This part carries a circuit board on the back of a left-hand knit glove. Ten a year. Datum: middle of the board's top, x to the fingers, y to the little finger, z up, in mm.

- Board: 81 × 51 × 1.6, with an open 3.2 slot ending round x −36.8 and a 3.2 hole at x 36.8. It comes off forwards, by 7.5. Above the slot, 2.5 is free.
- A 2 mm pad under the board is notched 6.5 wide at both places.
- Glove surface (form supplied): z −23 at (−21, −8), −13.5 at (3, 18), −16.5 at (12, −17), −11 at (34, −5).
- Knit alone gives way; the glove has a firm suede backing at x −20 to 5, and at x 11 to 35 with y −18 to −5.
- Ahead of x 6, sensors up to 3 high cover the glove below y −20 and above y −4.
- Eight 1 mm leads pass under the pad to the wrist end, y 9 to 18.5.
- Lift: 20 N at the board's wrist edge.
- Stay within the board's outline.

The soles must follow a curved glove, and only ten are made, so I print it in PA12 powder.

A 3 mm deck stands on two feet, 24 × 26 and 22 × 12 mm, sewn on where the glove is backed. Each is a tub with 1.2 mm walls, open above for needle and powder, with a 1.5 mm sole cut to the glove. There are 16 and 8 stitch holes. The lift pulls the rear foot with 20 × 63.5/32 = 40 N, or 2.5 N a stitch on average. The deck narrows ahead of the rear foot to pass between the sensors. Only the screw's lug reaches over one, to y 2.8; its underside lies nearly 4 mm above the glove, so it clears.

A headed stud takes the board's slot. Its 2.8 mm neck carries 21 N at 3.4 N/mm². The 6.5 mm head leaves 0.5 mm over the board and tops out at 1.8 mm, under the 2.5 mm limit. A boss with a tapped M2.5 hole takes a screw at the front.

The leads slide in a groove 1.4 mm deep and 10.35 mm wide, which leaves 1.6 mm of deck outside the rear tub.

The model, in FreeCAD:

```python
"""Left saddle. A flat deck on two hollow feet, with a headed stud and a tapped boss for the board, and a groove for the leads."""

import math
import FreeCAD as App
import Part
from FreeCAD import Vector


def pose(x=0, y=0, z=0, yaw=0, pitch=0, roll=0):
    return App.Placement(Vector(x, y, z), App.Rotation(yaw, pitch, roll))


FINGERS = ("index", "middle", "ring", "little")
SIDE = {"left": 1, "right": -1}
ROWS = [(-25, -28, 38, -20, 28, 2.3, 0), (-10, -28, 36, -20, 24, 2.3, 0), (5, -28, 34, -20, 20.5, 2.4, 0), (20, -33, 37, -23, 20, 2.5, 1), (35, -38, 40, -25, 19.5, 2.6, 3),
        (50, -42, 43, -25, 18.5, 2.8, 6), (65, -44, 44, -21, 17, 3, 10), (80, -45, 46, -16, 14.5, 3.4, 13), (95, -45, 46, -13, 11, 3.4, 14)]
CROWN_Y, DROOP_SPAN = -12, 58
HEIGHT = 120.5
BOARD_AT = {"left": pose(0, 0, HEIGHT, -143, 18.5, -17), "right": pose(-117, 35.5, HEIGHT + 87, -72, 26, 22)}
HAND_AT = {"left": BOARD_AT["left"] * pose(-33, 18.5, -41, -6.5, 4, 1.5), "right": BOARD_AT["right"] * pose(-52, 0, -46, -6.5, 3.5, -10)}
RISE = 14  # of the hand's middle over the plane of the glove's side seam
CLOTH = 1
OVERRUN = 4
LAYER = {"palm": 0, "back": CLOTH}  # how far each lies off the skin
CUFF_X = 4
FRONT_X = 80
BOARD_T = 1.6
PITCH = 2.54
COLUMNS = 30
PAD_T = 2
DECK_TOP, DECK_T, DECK_R, DECK_EDGE = -BOARD_T - PAD_T, 3, 2.5, 0.8
DECK_X, DECK_Y = (-38, 39.5), (-18, -4, 20.5)  # an L: wide as far as the rear foot, narrow between the sensors
FEET, FEET_BACK = ((-9, 5, 24, 26), (23, -11, 22, 12)), {"left": 0, "right": 13}  # rear and front: x, y, length, width; the right board stands further forward on its feet
FOOT_R, FOOT_WALL, FOOT_RIM, FOOT_REACH, SOLE_T = 2.5, 1.2, 1, 30, 1.5  # each is a tub, open to the needle from above, whose sole has the shape of the hand
STITCH_D, STITCH_INSET, STITCH_PITCH = 1.5, 3.2, 4.5  # a seam all round each sole, 24 stitches: 20 N upward at the board's rear edge is 2.5 N on average on the rear foot's 16
BOSS_D = 5.5
STUD_D = 2.8
STUD_HEAD = (6.5, 1.3)
STUD_PLAY = 0.5
LEAD_IN = 0.5
SCREW_D = 2.5
SCREW_PITCH = 0.45
GROOVE_DEPTH, GROOVE_PLAY = 1.4, 0.3  # the leads slide in it, and lift out once the board is off
LEAD_D = 1
LANE_Y = 10
LANE_PITCH = 1.25


def hole(column, row):
    return (column - (COLUMNS + 1) / 2) * PITCH, row * PITCH / 2


def mix(a, b, share):
    return a + (b - a) * share


def steps(start, end, count):
    return [mix(start, end, k / count) for k in range(count + 1)]


def in_hand(hand, x, y, z):
    return Vector(x, SIDE[hand] * y, z + x * math.tan(math.radians(RISE)))


def row_at(x):
    """The hand's section at x, on a smooth curve through ROWS."""
    k, t = divmod((x - ROWS[0][0]) / (ROWS[1][0] - ROWS[0][0]), 1)
    near = [ROWS[min(max(int(k) + i, 0), len(ROWS) - 1)] for i in (-1, 0, 1, 2)]
    return [b + t * ((c - a) / 2 + t * (a - 2.5 * b + 2 * c - d / 2 + t * (1.5 * (b - c) + (d - a) / 2))) for a, b, c, d in zip(*near)][1:]


def hand_point(hand, x, angle):
    """On the skin; angle 0 is the little finger's side, 90 the back."""
    y0, y1, z0, z1, full, droop = row_at(x)
    c, s = math.cos(math.radians(angle)), math.sin(math.radians(angle))
    norm = (abs(c) ** full + abs(s) ** full) ** (1 / full)
    y, z = mix(y0, y1, (1 + c / norm) / 2), mix(z0, z1, (1 + s / norm) / 2)
    return in_hand(hand, x, y, z - droop * ((y - CROWN_Y) / DROOP_SPAN) ** 2 * (0.8 + 0.2 * s / norm))


def normal(hand, x, angle):
    here = hand_point(hand, x, angle)
    out = (hand_point(hand, x, angle + 0.1) - here).cross(hand_point(hand, x + 0.1, angle) - here)
    out.normalize()
    return out * SIDE[hand]


def hand_ring_point(hand, x, angle, grow):
    """A point that stands off the skin by grow, and stays in its section's plane."""
    out = normal(hand, x, angle)
    out.x = 0
    return hand_point(hand, x, angle) + out * (grow / out.dot(out))


def smooth(rings):
    """A solid through closed rings of points."""
    wires = []
    for ring in rings:
        curve = Part.BSplineCurve()
        curve.interpolate(Points=ring, PeriodicFlag=True, Parameters=[float(k) for k in range(len(ring) + 1)])
        wires.append(Part.Wire([curve.toShape()]))
    return Part.makeLoft(wires, True, False, False, 8)


ROUND = steps(-90, 270, 40)[:-1]


def hand_rings(hand, grow, start, end, count):
    return [[hand_ring_point(hand, x, a, grow) for a in ROUND] for x in steps(start, end, count)]


def hand_last(hand, grow=0):
    return smooth(hand_rings(hand, grow, CUFF_X - OVERRUN, FRONT_X + OVERRUN, 12))


def lane_y(lane, pole):
    return LANE_Y + (2 * lane + 0.5 - pole) * LANE_PITCH


def feet(hand):
    return [(x - FEET_BACK[hand], y, length, width) for x, y, length, width in FEET]


def stitch_holes(x, y, length, width):
    """Evenly round a foot's sole."""
    xs, ys = (steps(middle - size / 2 + STITCH_INSET, middle + size / 2 - STITCH_INSET, round((size - 2 * STITCH_INSET) / STITCH_PITCH)) for middle, size in ((x, length), (y, width)))
    return [(u, v) for u in xs for v in ys if u in (xs[0], xs[-1]) or v in (ys[0], ys[-1])]


def deck_step(hand):
    """x of the front edge of the deck's wide part."""
    x, _, length, _ = feet(hand)[0]
    return x + length / 2 + FOOT_RIM


def round_corners(shape, radius):
    """Fillet the upright edges."""
    return shape.makeFillet(radius, [e for e in shape.Edges if e.BoundBox.ZLength > 1])


def foot_block(x, y, length, width, radius, top):
    """Reaches down from top, into the hand."""
    corner = Vector(x - length / 2, y - width / 2, top - FOOT_REACH)
    return round_corners(Part.makeBox(length, width, FOOT_REACH, corner), radius)


hand = "left"

(x0, x2), x1, (y0, y1, y2) = DECK_X, deck_step(hand), DECK_Y
rear, front, underside = hole(1, 0), hole(COLUMNS, 0), DECK_TOP - DECK_T
glove, lanes = (BOARD_AT[hand].inverse() * HAND_AT[hand]).toMatrix(), (lane_y(0, 1), lane_y(len(FINGERS) - 1, 0))

# feet, cut to the back of the glove
back = hand_last(hand, LAYER["back"] + CLOTH).transformed(glove)
blocks = [foot_block(x, y, length, width, FOOT_R, underside).cut(back) for x, y, length, width in feet(hand)]

# deck, with a lug for the screw
outline = [(x0, y0), (x2, y0), (x2, y1), (x1, y1), (x1, y2), (x0, y2), (x0, y0)]
deck = Part.Face(Part.makePolygon([Vector(x, y, underside) for x, y in outline])).extrude(Vector(0, 0, DECK_T))
deck = round_corners(deck, DECK_R)
deck = deck.makeChamfer(DECK_EDGE, [e for e in deck.Edges if e.CenterOfMass.z < underside + 0.1])

boss_r = BOSS_D / 2
left, right = front[0] - boss_r, front[0] + boss_r
lug = Part.Face(Part.Wire([
    Part.Arc(Vector(right, 0, underside), Vector(front[0], boss_r, underside), Vector(left, 0, underside)).toShape(),
    Part.LineSegment(Vector(left, 0, underside), Vector(left, 2 * y1, underside)).toShape(),
    Part.Arc(Vector(left, 2 * y1, underside), Vector(front[0], 2 * y1 - boss_r, underside), Vector(right, 2 * y1, underside)).toShape(),
    Part.LineSegment(Vector(right, 2 * y1, underside), Vector(right, 0, underside)).toShape(),
])).extrude(Vector(0, 0, DECK_T))
deck = deck.fuse(lug).removeSplitter()
saddle = deck.fuse(blocks)

# the feet's hollows
sole = hand_last(hand, LAYER["back"] + CLOTH + SOLE_T).transformed(glove)
for x, y, length, width in feet(hand):
    hollow = foot_block(x, y, length - 2 * FOOT_WALL, width - 2 * FOOT_WALL, FOOT_R - FOOT_WALL, DECK_TOP)
    saddle = saddle.cut(hollow.cut(sole))

# bosses and stud
head_r = STUD_HEAD[0] / 2
saddle = saddle.fuse([
    Part.makeCylinder(boss_r, DECK_T + PAD_T, Vector(*rear, underside)),
    Part.makeCylinder(STUD_D / 2, BOARD_T + STUD_PLAY, Vector(*rear, -BOARD_T)),
    Part.makeCone(head_r - LEAD_IN, head_r, LEAD_IN, Vector(*rear, STUD_PLAY)),
    Part.makeCylinder(head_r, STUD_HEAD[1] - LEAD_IN, Vector(*rear, STUD_PLAY + LEAD_IN)),
]).removeSplitter()
saddle = saddle.fuse(Part.makeCylinder(boss_r, PAD_T, Vector(*front, DECK_TOP)))  # stands on the lug

# groove and holes
groove_width = lanes[1] - lanes[0] + LEAD_D + 2 * GROOVE_PLAY
saddle = saddle.cut(Part.makeBox(x1 - x0, groove_width, GROOVE_DEPTH, Vector(x0, (sum(lanes) - groove_width) / 2, DECK_TOP - GROOVE_DEPTH)))
holes = [Part.makeCylinder(STITCH_D / 2, FOOT_REACH, Vector(u, v, DECK_TOP - FOOT_REACH)) for foot in feet(hand) for u, v in stitch_holes(*foot)]
holes.append(Part.makeCylinder((SCREW_D - SCREW_PITCH) / 2, FOOT_REACH, Vector(*front, -FOOT_REACH)))  # tapped
saddle = saddle.cut(holes)

result = saddle
Part.show(result)
```
